The lower shelf of an equipment rack. Positions are in mm from the front left leg's centre, X right, Y back.

1. It lies on a welded frame of 50 mm tubes centred on X 0 and 1,146, Y 0 and 584.
2. Four 50 mm posts stand on it at X 0 and 584, Y 0 and 584.
3. Left bay: a 45 kg transformer slides in from the front on two runners, X 124–174 and 339–389, Y 34–414. Rails between the posts guard the other sides.
4. Right, with no posts at its outer end: a 52 kg welding source on four feet within X 836–1,062, Y 38–528. Its front overhangs from 76 above the shelf. It must not be pushed off.
5. Two cables, 22 and 11 mm thick, are tied below at X 520 and 450, Y 292.
6. A gas cylinder stands beyond X 1,240.
7. 200 a year.

The two halves need different edges. On the left the transformer slides in and rails already guard the bay, so the sheet stays flat. On the right nothing stops the welding source, so three edges are folded up into kerbs 28 mm above the surface. They catch its feet and pass well below its overhanging front. The kerbs begin 45 mm beyond the posts, with a small relief where flat edge and fold meet.

The sheet is 4 mm S235. I treat the part under the transformer as a strip 350 mm wide over the 534 mm between tubes. It sags about 2.3 mm; 2 mm sheet would sag eight times as much.

Two pairs of 6 mm holes, 18 mm apart, take cable ties, so the cables hang from the shelf without brackets.

Laser cutting and three folds make it in one piece, 1,220 by 660 mm overall. It ends almost 60 mm short of the cylinder.

CAD program (build123d, mm):

```python
"""Lower deck."""

import math
from collections import namedtuple
from build123d import *

CENTRE = (0, 0)
EDGE_BREAK = 0.4
RACK_L = 1146
RACK_W = 584
DECK_T = 4
DECK_TIES, TIE_HOLE, TIE_PITCH = [(x, RACK_W / 2) for x in (520, 450)], 6, 18  # the robot's two cables are tied up under the lower deck
WAYS = {"+X": (1, 0, 0), "-X": (-1, 0, 0), "+Y": (0, 1, 0), "-Y": (0, -1, 0), "+Z": (0, 0, 1), "-Z": (0, 0, -1)}


def spot(way, level, at=CENTRE):
    """The point at that level on an axis; at holds the two other coordinates, in the order x, y, z."""
    point = list(at)
    point.insert("XYZ".index(way[-1]), level)
    return Vector(*point)


def facing(way, level=0, at=CENTRE):
    return Plane(spot(way, level, at), x_dir=(0, 1, 0) if way[1] == "X" else (1, 0, 0), z_dir=WAYS[way])


def sketch_plane(axis, level):
    """A plane across the axis whose sketch coordinates are the piece's own."""
    return facing({"X": "+X", "Y": "-Y", "Z": "+Z"}[axis], level)


def outline(corners):
    """A face through corners (u, v) or (u, v, radius)."""
    edges, ends = [], []
    for before, here, after in zip(corners[-1:] + corners[:-1], corners, corners[1:] + corners[:1]):
        point, radius = Vector(*here[:2]), here[2] if len(here) > 2 else 0
        back, on = (Vector(*before[:2]) - point).normalized(), (Vector(*after[:2]) - point).normalized()
        half = math.radians(back.get_angle(on)) / 2
        ends.append((point + back * (radius / math.tan(half)), point + on * (radius / math.tan(half))))
        middle = point + (back + on).normalized() * (radius / math.sin(half) - radius) if radius else None
        edges += [Edge.make_three_point_arc(ends[-1][0], middle, ends[-1][1])] if radius else []
    edges += [Edge.make_line(a[1], b[0]) for a, b in zip(ends, ends[1:] + ends[:1]) if (a[1] - b[0]).length > 1e-6]
    face = Face(Wire(edges))
    return face if face.normal_at().Z > 0 else -face


def oblong(u0, u1, v0, v1, radius=0):
    return [(u0, v0, radius), (u1, v0, radius), (u1, v1, radius), (u0, v1, radius)]


def prism(shape, axis, start, end, edge=0):
    """Corners or a face, extruded along an axis; edge rounds the rims of both ends."""
    face = sketch_plane(axis, start) * (outline(shape) if isinstance(shape, list) else shape)
    with BuildPart() as part:
        extrude(face, abs(end - start), dir=spot(axis, math.copysign(1, end - start)))
        if edge:
            rims = part.edges().group_by(Axis((0, 0, 0), spot(axis, 1)))
            fillet(rims[0] + rims[-1], edge)
    return part.part


def blank(shape, *holes):
    """A flat outline with holes, each given as (diameter, places)."""
    with BuildSketch() as sketch:
        add(outline(shape) if isinstance(shape, list) else shape)
        for d, places in holes:
            with Locations(*places):
                Circle(d / 2, mode=Mode.SUBTRACT)
    return sketch.sketch.face()


Fold = namedtuple("Fold", "at turn length leg")
Folded = namedtuple("Folded", "thickness radius flat folds")


def folded(sheet):
    t, r = sheet.thickness, sheet.radius
    with BuildPart() as part:
        extrude(sheet.flat, t, dir=(0, 0, 1))
        for fold in sheet.folds:
            edge = Pos(*fold.at) * Rot(0, 0, fold.turn)
            revolve(edge * Plane.XZ.location * outline(oblong(0, fold.length, 0, t)), Axis((0, 0, t + r), (1, 0, 0)).located(edge), 90)
            add(edge * Pos(0, 0, t + r) * prism(fold.leg, "Y", r, r + t))
    return part.part


def kerb(at, turn, length):
    return Fold(at, turn, length, blank([(0, 0), (length, 0), (length, 24, 2), (0, 24, 2)]))


def lower_deck_sheet():
    start, x1, y0, y1 = RACK_W + 70, RACK_L + 30, -30, RACK_W + 30
    shape = [(-36, y0 - 6, 4), (start - 8, y0 - 6), (start - 8, y0 + 8, 3), (start, y0 + 8, 3), (start, y0), (x1, y0), (x1, y1), (start, y1),
             (start, y1 - 8, 3), (start - 8, y1 - 8, 3), (start - 8, y1 + 6), (-36, y1 + 6, 4)]
    ties = [(x + side * TIE_PITCH / 2, y) for x, y in DECK_TIES for side in (-1, 1)]
    return Folded(DECK_T, 4, blank(shape, (TIE_HOLE, ties)), [kerb((x1 - 4, y0), 180, x1 - 4 - start), kerb((start, y1), 0, x1 - 4 - start), kerb((x1, y1 - 4), -90, y1 - y0 - 8)])


piece = folded(lower_deck_sheet())
thickness = DECK_T

with BuildPart() as part:
    add(piece)
    sides = [face for face in part.faces() if 2 * face.area > thickness * face.outer_wire().length]
    edges = [edge for face in sides for edge in face.outer_wire().edges()]
    chamfer([edge for edge in edges if edges.count(edge) == 1 and edge.length > 2 * thickness], EDGE_BREAK)

result = part.part
```
